This panel covers the right flank of a warehouse robot, with a drive wheel and electronics behind it.

Datum: the robot's centre line, its middle and the floor.
- End skins adjoin 362 mm ahead of and behind the middle. Their outside is 322 mm from the centre line at 44 mm up, 320 at 126 and 316 at 139. The panel must continue this line.
- A bumper ends 43 mm up and stands out to 325 mm. A top cover begins 139.6 mm up.
- Two brackets, 250 mm ahead of and behind the middle, have flat faces 310 mm from the centre line, each with M4 threads 58 and 90 mm up.
- The tyre's outer face is 303 mm from the centre line.
- Electronics ahead of and behind the wheel need at least 25 cm² of air openings in all.
- It comes off for every wheel change. Screw heads must not stand out.
- 1,000 a year.

A shell over 700 mm long at 1,000 a year does not repay an injection mould. It is vacuum formed in 3 mm ABS and routed. That asks for a shape that lifts straight off its tool, so the panel is an open wall without returns at top, bottom or ends.

It is 722.8 mm long, which leaves 0.6 mm to each end skin, and follows their outside line. Its middle is sunk to 313 mm from the centre line, with sloping edges. The sunk field rests on the brackets at 310 mm, keeps the screw heads nearly 7 mm inside the lower edge's line and stiffens the long wall. The tyre still has 7 mm.

Formed parts vary in length, so the four M4 screws pass 5.5 mm holes. Fourteen upright slots of 6 × 36 mm, seven toward each end, give 29 cm² of air where the electronics sit and leave the wall in front of the wheel closed.

CAD program (build123d, mm):

```python
"""Side panel."""

import math
from functools import cache
from build123d import *

CUT = Mode.SUBTRACT
SIDES = (1, -1)
PLAN, SIDE, FRONT = Plane.XY, Plane.YZ, Plane.XZ


def tan(degrees):
    return math.tan(math.radians(degrees))


def both_sides(points):
    """The points, then their mirror images in reverse, so that half an outline gives the whole."""
    return [*points, *((-x, y) for x, y in reversed(points))]


CLEAR = {3: 3.4, 4: 4.5, 5: 5.5, 6: 6.6, 8: 9, 12: 13.5}
HALF_WIDTH = 322
WALL = 3
SKIRT_Z = 44
CREASE_Z = 126
BELT_Z = 139
SEAM_Y = 362
SEAM = 0.6
SKIN = ((0, SKIRT_Z), (2, CREASE_Z), (6, BELT_Z))  # inset, height
RECESS_Z = 103
SKIN_SCREW_Z = (58, 90)
FIELD_X, FIELD_Y, SIDE_SCREW_Y = 313, 275, 250  # sunk field of the side panels
VENT, VENT_Y, VENT_Z = (6, 36), range(140, 225, 14), 74


def prism(sketch, start, end, on=PLAN, mode=Mode.ADD, taper=0):
    extrude(on.offset(start) * sketch, abs(end - start), dir=on.z_dir * (1 if end > start else -1), taper=taper, mode=mode)


def boss(d, start, end, at=((0, 0),), on=PLAN, mode=Mode.ADD):
    with Locations([on.location * Pos(x, y, (start + end) / 2) for x, y in at]):
        Cylinder(d / 2, abs(end - start), mode=mode)


def holes(d, start, end, at=((0, 0),), on=PLAN):
    boss(d, start, end, at, on, CUT)


def outline(points, radius=0):
    if sum(a[0] * b[1] - a[1] * b[0] for a, b in zip(points, [*points[1:], points[0]])) < 0:
        points = points[::-1]
    with BuildSketch() as sketch:
        Polygon(*points, align=None)
        if radius:
            fillet(sketch.vertices(), radius)
    return sketch.sketch


def oblong(width, height, radius, at=((0, 0),)):
    with BuildSketch() as sketch:
        with Locations(*at):
            if 2 * radius < min(width, height):
                RectangleRounded(width, height, radius)
            else:
                SlotOverall(max(width, height), min(width, height), rotation=90 * (height > width))
    return sketch.sketch


def flank(depth, rows=SKIN, half_length=SEAM_Y - SEAM):
    """The side of the body this deep under the skin, with its sunk field."""
    field = lambda out: (SIDE.offset(FIELD_X - depth + out) * outline(both_sides([(FIELD_Y + out + depth * tan(22.5), z) for z in (0, RECESS_Z + out + depth * tan(22.5))]))).face()
    with BuildPart() as body:
        prism(outline([(290, rows[0][1]), *((HALF_WIDTH - inset - depth, z) for inset, z in rows), (290, rows[-1][1])]), -half_length, half_length, FRONT)
        loft([field(0), field(12)], ruled=True, mode=CUT)
    return body.part


def side_panel(*vented_ends):
    add(flank(0))
    add(flank(WALL), mode=CUT)
    prism(oblong(*VENT, 3, [(s * y, VENT_Z) for y in VENT_Y for s in vented_ends]), 300, 330, SIDE, CUT)
    holes(CLEAR[5], 300, 330, [(s * SIDE_SCREW_Y, z) for s in SIDES for z in SKIN_SCREW_Z], SIDE)


@cache
def make_side_panel():
    with BuildPart() as piece:
        side_panel(*SIDES)
    return piece.part


result = make_side_panel()
```
